Slow rollers that hold back paper in a crumpler are stepped round by this shaft. Four one-way clutches without inner rings, for 12.7 mm shafts, grip it. From the inner face of the left head plate, rightward positive, the backstop clutch fills -22 to 0 mm, the driving crank's clutch 10 to 32 mm and the rollers' clutches 115 to 137 and 405 to 427 mm. Needle bearings support the rollers' other ends at 157 to 170 and 372 to 385 mm. Ball bearings of 12.7 mm bore sit in plates at 103 to 113 and 429 to 439 mm. Clamp collars at 170 to 180 and 362 to 372 mm, against the rollers' inner ends, hold the shaft endways. The crank steps it 333 times a minute. In a stall at mid-stroke it pulls sideways with 700 N and turns with 14 N m. One is made per year.

Clutch rollers wedge directly against this shaft, so it must be hard, round and smooth wherever they sit. I use hardened, ground shafting of 12.7 mm and leave it plain: a keyseat or flat under a clutch would spoil its grip, and the clutches carry the torque anyway.

In a stall, 700 N at the crank acts between the backstop and the first ball bearing, 32 mm from one and 90 mm from the other. That gives 16.5 N m, or 82 MPa. The 14 N m adds 35 MPa of shear, together about 102 MPa, well within hardened steel.

The length is 463 mm, from -23 to 440 mm, so it just covers the outermost clutch and bearing. The 0.8 mm end chamfers keep the clutch rollers from being damaged when the shaft is pushed through.

The part in CadQuery (millimetres):

```python
"""Exit shaft.

Z points right from the shaft's left end, which lies 23 mm left of the left head plate's inner face.
The ends in RODS are measured from the middle between the head plates, 283 mm right of that face.
"""

import cadquery as cq

SHAFT = 12.7
LEAD_IN = 0.4
RODS = {
    "exit_shaft": (SHAFT, -306, 157),
}

name = "exit_shaft"

d, left, right = RODS[name]
part = (
    cq.Workplane("XY")
    .circle(d / 2)
    .extrude(right - left)
    .edges("%CIRCLE")
    .chamfer(2 * LEAD_IN)
)

result = part
```
